Please design the short struts that carry a cart's side panels off its main frame. Each runs level from the outer face of a 120 × 200 mm hollow sill to the inner face of an upright plate, 88 mm away. The upright is 80 mm wide and 10 mm thick. The sill's corners have a 24 mm radius.

Every upright has two struts, centred 52 mm below and 53 mm above the sill's mid-height. An M6 hole for a panel screw is tapped through the upright, level with the lower strut's centre and 18 mm to one side of the upright's middle. Count on 0.5 kN of panel weight per strut, and on someone leaning on the panel with 1 kN, 410 mm above the sill's mid-height. Everything is welded and painted together. Four uprights a cart and 60 carts make 480 struts a year.

The lean is the larger load. It acts 357 mm above the upper strut, and the two struts are 105 mm apart. The lower one takes 1 × 357 / 105 = 3.4 kN and the upper one 4.4 kN.

I use 40 × 40 × 4 mm hollow section in S235, sawn square to 88 mm. Its area of about 535 mm² puts the stress from the lean near 8 MPa. The panel's 0.5 kN at the end of 88 mm bends the strut with 44 N m, and its section modulus of 5.5 cm³ makes that another 8 MPa. The sum of 16 MPa is far below the yield of 235 MPa, so the size is set by the joint. The sill's flat is 152 mm high between its radii, and two 40 mm sections at the given heights stay inside it with 3 to 4 mm to spare. Both ends therefore meet flat faces and need no shaping.

Both struts are welded 12 mm along the cart from the middle of the upright's width, away from the M6 hole. On the middle, the lower strut's wall, 16 to 20 mm out, and its weld would lie right behind the hole, in the way of drill and tap. The 12 mm leave 7 mm between strut and hole for the weld, and 8 mm to the upright's other edge. A lean that comes in on the line of the hole is then 30 mm off the struts' middle. Its 30 N m add 5.5 MPa and bring the sum to 22 MPa, still far below yield. The model draws one strut alone, so its place on the upright is a note there.

Welding closes both ends, so one wall has a 5.5 mm hole at mid-length to let hot air out.

The model, in CadQuery:

```python
"""Stay: one strut, drawn standing. z = 0 is its end on the sill, and z runs out to the upright.

Both struts are welded 12 mm off the middle of the upright's width, away from its M6 hole.
"""

import cadquery as cq

CLEAR = {3: 3.4, 4: 4.5, 5: 5.5, 6: 6.6, 8: 9, 10: 11, 12: 13.5, 16: 17.5}  # ISO 273 medium
WIDTH = 1800
SKIN = 5
INNER = WIDTH / 2 - SKIN  # inside of the housings
SHIM = 2
FRAME = INNER - SHIM  # outside of the welded frame; shims to suit fill the gap at the housings' screws, whose holes are spotted through the panels
SILL = (120, 200, 12)
SILL_Y = 735
UPRIGHT = (80, 10)
SMALL_BOX = (40, 40, 4)


def box_section(width, height, wall, length):
    """Cold-formed hollow section, EN 10219."""
    outside = cq.Workplane("XY").rect(width, height).extrude(length).edges("|Z").fillet(2 * wall)
    inside = (
        cq.Workplane("XY")
        .rect(width - 2 * wall, height - 2 * wall)
        .extrude(length)
        .edges("|Z")
        .fillet(wall)
    )
    return outside.cut(inside)


STAY_LENGTH = FRAME - UPRIGHT[1] - SILL_Y - SILL[0] / 2

vent = (
    cq.Workplane("YZ", origin=(SMALL_BOX[0] / 2, 0, STAY_LENGTH / 2))
    .circle(CLEAR[5] / 2)
    .extrude(-(SMALL_BOX[2] + 1))
)
stay = box_section(*SMALL_BOX, STAY_LENGTH).cut(vent)

result = stay
```
